- Where a pipe crawler's wheel axle leaves the gas-filled gear case, this part holds the axle's outer bearing and keeps sewage out and gas in.
- Datum: outer face of the case's side plate, on the axle line; z points outward.
- Side plate: 36 mm hole, 2.7 deep, with gears behind it; an O-ring in its face at radius 20.75; four M3 threads at radius 26, on the diagonals.
- Bearing 17 x 30 x 7, from z 0 to 7. It is fixed on the axle, so its outer ring must be free to slide.
- Axle seal track: 16 mm, from z 7 to 19. The lip seals to use are 16 x 26 x 5 and hold pressure from one side only.
- The wheel turns round it, leaving 63 mm diameter from z 2 to 10 and 39 mm from z 10 to 19.
- Load: up to 650 N radial at the bearing, when the crawler skids round on two wheels; 60 rpm, 10 m of water.
- 240 a year.

Each lip seal holds one way, and pressure can come from either side, so two are needed, back to back. A 1 mm rib at z 12.5 to 13.5 separates them, and its 20 mm bore clears the shaft by 2 mm. With 5 mm of seal on each side, the stack ends at z 18.5, just inside the wheel's room.

It is turned from stainless 303, which can stand bare in sewage, so the bearing and seal seats need no coating. The bearing's seat, the inner seal's seat and the locating spigot are cut in one chucking and therefore run true to each other. The bearing's seat ends at z 7.2, which leaves the ring 0.2 mm to float.

The 35.96 mm spigot goes 2.2 mm into the plate and stops short of the gears. A 59 mm flange, 6 thick, covers the O-ring and takes the four screws. The 38 mm nose leaves 0.5 mm a side to the turning wheel, a narrow gap that keeps coarse grit from the outer lip.

The part in CadQuery (millimetres):

```python
"""Seal carrier. Slides onto an axle's outer bearing. Two lip seals stand back to back on its rib: one holds the gas in, the other keeps the water out. z = 0 on the side plate."""

from math import cos, radians, sin
import cadquery as cq

CLEAR = {2: 2.4, 2.5: 2.9, 3: 3.4, 4: 4.5, 5: 5.5, 6: 6.6}
LEAD = 0.5
SLIDE_FIT = 0.04
CORE = 52
FLANK = 63
GEAR_ROOM = 8.3
END_FLOAT = 0.2
OUTER_BEARING = (17, 30, 7)
AXLE_SEAL = (16, 26, 5)
OUTER_BEARING_X = 63
SEAL_RIB = (75.5, 76.5)
CARRIER_END = 81.5
SEAL_TRACK_X = OUTER_BEARING_X + OUTER_BEARING[2]
CARRIER_SPIGOT = 36
CARRIER_FLANGE = 59
CARRIER_FLANGE_T = 6
CARRIER_NOSE = 38
CARRIER_SCREWS = [(26 * cos(radians(a)), 26 * sin(radians(a))) for a in (45, 135, 225, 315)]


def rim(d, z):
    """Picks the circular edge of the given diameter and height."""
    return lambda e: abs(2 * e.radius() - d) < 1e-3 and abs(e.Center().z - z) < 1e-3


spigot, seat, inside, outside, end = (x - FLANK for x in (CORE + GEAR_ROOM + 0.5, SEAL_TRACK_X + END_FLOAT, *SEAL_RIB, CARRIER_END))
rib = AXLE_SEAL[0] + 4
section = [
    (OUTER_BEARING[1], spigot),
    (CARRIER_SPIGOT - SLIDE_FIT, spigot),
    (CARRIER_SPIGOT - SLIDE_FIT, 0),
    (CARRIER_FLANGE, 0),
    (CARRIER_FLANGE, CARRIER_FLANGE_T),
    (CARRIER_NOSE, CARRIER_FLANGE_T),
    (CARRIER_NOSE, end),
    (AXLE_SEAL[1], end),
    (AXLE_SEAL[1], outside),
    (rib, outside),
    (rib, inside),
    (AXLE_SEAL[1], inside),
    (AXLE_SEAL[1], seat),
    (OUTER_BEARING[1], seat),
]
carrier = (
    cq.Workplane("XZ")
    .polyline([(d / 2, z) for d, z in section])
    .close()
    .revolve(360, (0, 0, 0), (0, 1, 0))
)
carrier = carrier.faces("<Z or >Z").edges("%CIRCLE").chamfer(LEAD)
carrier = carrier.edges("%CIRCLE").filter(rim(CARRIER_FLANGE, CARRIER_FLANGE_T)).chamfer(LEAD)
carrier = carrier.edges("%CIRCLE").filter(rim(AXLE_SEAL[1], seat)).chamfer(LEAD)
carrier = carrier.edges("%CIRCLE").filter(rim(CARRIER_NOSE, CARRIER_FLANGE_T)).fillet(1)

screws = cq.Workplane("XY").pushPoints(CARRIER_SCREWS).circle(CLEAR[3] / 2).extrude(CARRIER_FLANGE_T)

result = carrier.cut(screws)
```
